A 125 mm drive wheel on a wheelchair drive unit is turned by a belt pulley through this piece, twenty a year. From the inboard face of the inner bearing, that bearing (12 mm bore, free to slide in its plate) reaches to 6 mm, the pulley (15 mm bore, keyed) lies from 8 to 33, the outer bearing (15 mm bore, fixed in its plate) from 39 to 48, a loose spacer to 53, and the wheel's aluminium hub (15 mm bore, keyed) from 53 to 70, with the tyre's middle at 88. The wheel carries 210 N, scrubs with up to 120 N sideways at the floor and takes 9.6 N m at peak, on dry floors.

The bores rise from 12 to 15 mm, so the shaft can be stepped and everything goes on from its own end. I turn it from C45 and grind the bearing seats in one holding, at 12.01 and 15.01 mm. The rest of the 15 mm length is 14.97 mm, so pulley and hub slide on.

A 19 mm collar from 33 to 39 mm parts the pulley from the outer bearing. A circlip groove holds the inner bearing. At the wheel end the shaft stops 0.5 mm inside the hub, so a washer under an M6 screw clamps hub, spacer and bearing against the collar.

The worst section is the inboard end of the hub's keyway. There, 210 N × 32.5 mm plus 120 N × 62.5 mm makes 14.3 N m, or about 60 MPa with keyway and thread taken off. The 5 mm keys are 12 mm long; at peak torque each presses on the aluminium with about 90 MPa.

CAD program (build123d, mm):

```python
"""Wheel shaft. Its axis is z, which points to the wheel and counts from the middle of the drive unit: the inner bearing's inboard face lies at z = 88."""

import math
from build123d import *

DOWN = (Align.CENTER, Align.CENTER, Align.MAX)
PITCH = {3: 0.5, 4: 0.7, 5: 0.8, 6: 1, 8: 1.25}  # metric coarse threads
SLIP = 0.03  # comes off a spigot or shaft that slides into its bore
LEAD = 0.5  # lead-in chamfers
TYRE_X = 155  # inner wall of the tyre; the left wheel mirrors the right one
RIM_T = 12
HUB_NOSE, HUB_L = 2, 17
HUB_X = TYRE_X - RIM_T - HUB_NOSE
SHAFT_D = 15
KEY_B = 5
KEY_L = 12
KEY_DEPTH = 3
INNER_X, INNER_T = 86, 8
BAY_X = INNER_X + INNER_T  # the belt runs in the bay between the inner plate and the side plate
SIDE_X = 125
SIDE_T = 10
BEARINGS = {"6002": (15, 32, 9), "6901": (12, 24, 6), "6001": (12, 28, 8), "6900": (10, 22, 6)}
JOURNAL = {name: bore + 0.01 for name, (bore, _, _) in BEARINGS.items()}  # m5 seats
SEAT_DEPTH = 8
OUTER_BEARING_X = SIDE_X + SIDE_T - SEAT_DEPTH
INNER_BEARING_X = INNER_X + 2
CLIP_GROOVE_W = 1.1
CLIP_GROOVE_D = {12: 11.5, 16: 15.2}
FACE_X, FACE_W = BAY_X + 10, 17  # toothed faces of the pulleys, and the idlers
AXLE_START, AXLE_END, AXLE_THREAD, COLLAR_D = INNER_BEARING_X - 2.5, HUB_X + HUB_L - 0.5, 16, 19
AXLE_STEP, COLLAR_X = INNER_BEARING_X + BEARINGS["6901"][2], FACE_X + FACE_W
BEARING_END = OUTER_BEARING_X + BEARINGS["6002"][2]
KEYS_X = (FACE_X, HUB_X + HUB_L / 2)
WHEEL_SHAFT_SECTION = [(0, AXLE_START), (JOURNAL["6901"] / 2, AXLE_START, 0.3), (JOURNAL["6901"] / 2, AXLE_STEP), ((SHAFT_D - SLIP) / 2, AXLE_STEP, 0.3),
                       ((SHAFT_D - SLIP) / 2, COLLAR_X), (COLLAR_D / 2, COLLAR_X, 0.3), (COLLAR_D / 2, OUTER_BEARING_X, 0.3), (JOURNAL["6002"] / 2, OUTER_BEARING_X),
                       (JOURNAL["6002"] / 2, BEARING_END), ((SHAFT_D - SLIP) / 2, BEARING_END), ((SHAFT_D - SLIP) / 2, AXLE_END, LEAD), (0, AXLE_END)]


def chamfered(corners):
    """The points of a half section, with its chamfers cut."""
    points = []
    for before, here, after in zip(corners[-1:] + corners, corners, corners[1:] + corners[:1]):
        if len(here) == 2:
            points.append(here)
            continue
        for other in (before, after):
            share = here[2] / math.dist(here[:2], other[:2])
            points.append(tuple(a + (b - a) * share for a, b in zip(here[:2], other)))
    return points


def half_section(corners):
    with BuildSketch(Plane.XZ) as section:
        Polygon(*chamfered(corners), align=None)
    return section.sketch


def tap_drill(size):
    return round(size - PITCH[size] + 0.001, 1)


def drill_point(diameter):
    return diameter / 2 / math.tan(math.radians(59))


def blind_thread(size, depth):
    """Cuts a tapped hole down from each current place, drilled three pitches deeper than its thread."""
    core, deep = tap_drill(size), depth + 3 * PITCH[size]
    Cylinder(size / 2, depth, align=DOWN, mode=Mode.SUBTRACT)
    Cylinder(core / 2, deep, align=DOWN, mode=Mode.SUBTRACT)
    with Locations((0, 0, -deep)):
        Cone(0, core / 2, drill_point(core), align=DOWN, mode=Mode.SUBTRACT)


def groove(outer, inner, z, width):
    revolve(half_section([(inner / 2, z), (outer / 2 + 1, z), (outer / 2 + 1, z + width), (inner / 2, z + width)]), Axis.Z, mode=Mode.SUBTRACT)


with BuildPart() as shaft:
    revolve(half_section(WHEEL_SHAFT_SECTION), Axis.Z)
    groove(SHAFT_D, CLIP_GROOVE_D[12], INNER_BEARING_X - CLIP_GROOVE_W, CLIP_GROOVE_W)
    with Locations((0, 0, AXLE_END)):
        blind_thread(6, AXLE_THREAD)
    with BuildSketch(Plane.YZ.offset(SHAFT_D / 2 - KEY_DEPTH)):
        with Locations(*[(0, x) for x in KEYS_X]):
            SlotOverall(KEY_L, KEY_B, rotation=90)
    extrude(amount=KEY_B, mode=Mode.SUBTRACT)

result = shaft.part
```
